A 6.5 kg battery, 174 x 232 x 130 mm high with four M5 threads in its base on 130 x 190, must hang in an indoor robot and come out downward through a 178 x 236 opening in the bottom plate; this tray carries it, 200 a year. From the opening's centre, M4 threads in the plate lie at x ±106 and y -100, -30, 60 and 100, while the wheel motors drop out through side openings that begin at x ±102 and run from y -10 to 40, and must do so with the tray in place. The plate's underside is 33 mm above the floor, the crest of a ramp comes up to 14.4 mm toward it, and the screws under a shelf end 154.5 mm above the floor.

A flat sheet under the plate would put the battery's top at 33 + 130 = 163 mm, into the shelf. The tray is therefore a trough 15 mm deep. The battery stands on its floor at 20 mm and ends at 150, 4.5 mm below the shelf's screws. The trough's underside is 18 mm above the floor, 3.6 mm clear of a ramp's crest. The button heads of the M5 screws under the battery are only 2.75 mm high, to stay clear as well.

It is one piece of 2 mm S235, laser-cut, folded four times and powder-coated, with open ends. The trough is 184 mm wide outside, so the battery stands clear of the inside bends. Flanges out to ±114 mm take eight M4 screws from below. Half the battery's weight, 32 N, acts 15 mm from the screws on each side: 0.5 N m, or 4 MPa.

Each flange is notched from x = 100 outward over 56 mm, so a wheel and its lead drop past without moving the battery.

The part in CadQuery (millimetres):

```python
"""Battery tray. Origin at the opening's centre, on the trough's underside, 18 mm above the floor.
TRAY_Y and TRAY_HOLES count from the robot's middle, which lies at y = 15 here."""

import cadquery as cq

CLEAR = {3: 3.4, 4: 4.5, 5: 5.5, 6: 6.6, 8: 9}  # ISO 273 medium


def about(middle, *offsets):
    return [middle + s * a for a in offsets for s in (-1, 1)]


PLATE_Z = 33
LIGHT_T = 2
FRAME_X = 100
LEAD_WAY = 56
TRAY_W, TRAY_Z = 184, 18
TRAY_L, TRAY_Y, TRAY_SPAN = 236, -15, 228
TRAY_HOLES = [(x, y) for x in (-106, 106) for y in about(TRAY_Y, 100) + about(0, 45)]
BATTERY_PITCH = (130, 190)
TRAY_H = PLATE_Z - TRAY_Z


def mirrored(half):
    return [(-x, z) for x, z in reversed(half)] + half


UNDERSIDE = mirrored([(TRAY_W / 2, 0), (TRAY_W / 2, TRAY_H - LIGHT_T), (TRAY_SPAN / 2, TRAY_H - LIGHT_T)])
TOPSIDE = mirrored([(TRAY_W / 2 - LIGHT_T, LIGHT_T), (TRAY_W / 2 - LIGHT_T, TRAY_H), (TRAY_SPAN / 2, TRAY_H)])

tray = cq.Workplane("XZ").polyline(UNDERSIDE + TOPSIDE[::-1]).close().extrude(TRAY_L / 2, both=True)

# Inside of the bends, then outside
tray = (
    tray.edges("|Y")
    .filter(lambda e: abs(e.Center().x) < FRAME_X and LIGHT_T / 2 < e.Center().z < TRAY_H - LIGHT_T / 2)
    .fillet(LIGHT_T)
)
tray = (
    tray.edges("|Y")
    .filter(lambda e: abs(e.Center().x) < FRAME_X and not LIGHT_T / 2 < e.Center().z < TRAY_H - LIGHT_T / 2)
    .fillet(2 * LIGHT_T)
)

lead_ways = (
    cq.Workplane("XY", origin=(0, -TRAY_Y, 0))
    .rarray(TRAY_SPAN, 1, 2, 1)
    .rect(TRAY_SPAN - 2 * FRAME_X, LEAD_WAY)
    .extrude(TRAY_H)
    .edges("|Z")
    .fillet(3)
)
tray = tray.cut(lead_ways)

tray = (
    tray.copyWorkplane(cq.Workplane("XY", origin=(0, 0, LIGHT_T)))
    .rarray(*BATTERY_PITCH, 2, 2)
    .hole(CLEAR[5], LIGHT_T)
    .copyWorkplane(cq.Workplane("XY", origin=(0, -TRAY_Y, TRAY_H)))
    .pushPoints(TRAY_HOLES)
    .hole(CLEAR[4], LIGHT_T)
)

result = tray
```
